This is the left wall of a wheeled litter drawer, 71 kg when full, that rolls out of a sweeper's tail. With distances behind the rear axle and heights above the ground, the floor sheets meet its inner face, 314 from the centre line, along (−191, 268), (82, 268), (82, 60), (232, 60), (455, 118), (455, 383) and (408, 435); a castor on an M10 screw belongs at (230, 78), and small rollers on M8 screws at (−120, 412), (268, 402) and (100, 40.5), of which the second carries up to 350 N, 12 mm outside the wall. A foam seal presses down on the wall's top at 435, between 320 and 335 from the centre, and the bay it slides into is 340 to each side; wet litter, 200 a year.

One sheet does the wall, the sealing face and the roller mounts: S235, 3.04 mm, laser cut, with a single bend.

The bend makes a flange at 435, out to 335 from the centre. It covers the seal's whole width, leaves 5 of play in the bay and stiffens the wall just above the two upper rollers. Its front corner is cut back by 9 over 30 mm, so that the drawer finds its way in.

The third roller's axle lies below the drawer's floor, so the wall grows an ear there, down to 29.5. The holes are 10.2 for the castor and 8.2 for the rollers.

A loaded roller bends the sheet locally: 350 N × 12 mm = 4.2 N m, taken by a strip about 40 wide, gives 68 MPa. That is low enough to do without a doubler.

Hands reach these edges when the drawer is emptied, so they are brushed round before the powder coat.

CAD program (FreeCAD, mm):

```python
"""Hopper side left."""

import FreeCAD as App
import Part
from FreeCAD import Vector

SHEET = 3.04
BEND_R = 4
HOPPER_Y = 317
FLANGE_Y = 335
HOPPER_TOP = 435
HOPPER_MOUTH = -191
HOPPER_LINE = [(HOPPER_MOUTH, 268), (82, 268), (82, 60), (232, 60), (455, 118), (455, 383), (408, HOPPER_TOP), (315, HOPPER_TOP)]
CASTOR_AT = (230, 78)
CASTOR_D = 105
GUIDE_D = 30
GUIDES = {"front": (-120, 412), "rear": (268, 402), "floor": (100, CASTOR_AT[1] - (CASTOR_D - GUIDE_D) / 2)}  # small rollers on each side


def prism(points, along):
    """A closed outline of straight sides, extruded along a vector."""
    return Part.Face(Part.makePolygon(points + points[:1])).extrude(along)


def edges_at(shape, middle):
    """The edges with their middle at a point."""
    return [e for e in shape.Edges if e.CenterOfMass.distanceToPoint(middle) < 0.01]


def holes(shape, points, d):
    """Drills the upright sheet at points (x, z)."""
    for x, z in points:
        shape = shape.cut(Part.makeCylinder(d / 2, SHEET + 2, Vector(x, 1 - HOPPER_IN, z), Vector(0, -1, 0)))
    return shape


HOPPER_IN = HOPPER_Y - SHEET

fold, rear, (x, z) = HOPPER_TOP - SHEET - BEND_R - 3, HOPPER_LINE[6][0], GUIDES["floor"]
ear = [(HOPPER_LINE[2][0], z - 11), (x + 14, z - 11), (x + 32, HOPPER_LINE[2][1])]
line = HOPPER_LINE[:2] + ear + HOPPER_LINE[3:6] + [(rear + 3, HOPPER_TOP - 3.5), (rear + 3, fold), (HOPPER_MOUTH, fold)]
side = prism([Vector(u, -HOPPER_IN, v) for u, v in line], Vector(0, -SHEET, 0))
side = side.makeFillet(10, [e for u, v in ear for e in edges_at(side, Vector(u, -HOPPER_IN - SHEET / 2, v))])
side = holes(side, [CASTOR_AT], 10.2)
side = holes(side, GUIDES.values(), 8.2)

# flange, bent outward along the top
section = [
    (-HOPPER_IN, fold),
    (-HOPPER_IN, HOPPER_TOP),
    (-FLANGE_Y, HOPPER_TOP),
    (-FLANGE_Y, HOPPER_TOP - SHEET),
    (-HOPPER_Y, HOPPER_TOP - SHEET),
    (-HOPPER_Y, fold),
]
flange = prism([Vector(HOPPER_MOUTH, u, v) for u, v in section], Vector(rear - HOPPER_MOUTH, 0, 0))
middle = (HOPPER_MOUTH + rear) / 2
flange = flange.makeFillet(BEND_R, edges_at(flange, Vector(middle, -HOPPER_Y, HOPPER_TOP - SHEET)))
flange = flange.makeFillet(BEND_R + SHEET, edges_at(flange, Vector(middle, -HOPPER_IN, HOPPER_TOP)))
side = side.fuse(flange).removeSplitter()

lead_in = [(HOPPER_MOUTH, 9 - FLANGE_Y), (HOPPER_MOUTH, -FLANGE_Y), (HOPPER_MOUTH + 30, -FLANGE_Y)]
side = side.cut(prism([Vector(u, v, fold) for u, v in lead_in], Vector(0, 0, HOPPER_TOP - fold)))  # lead-in

result = side
Part.show(result)
```
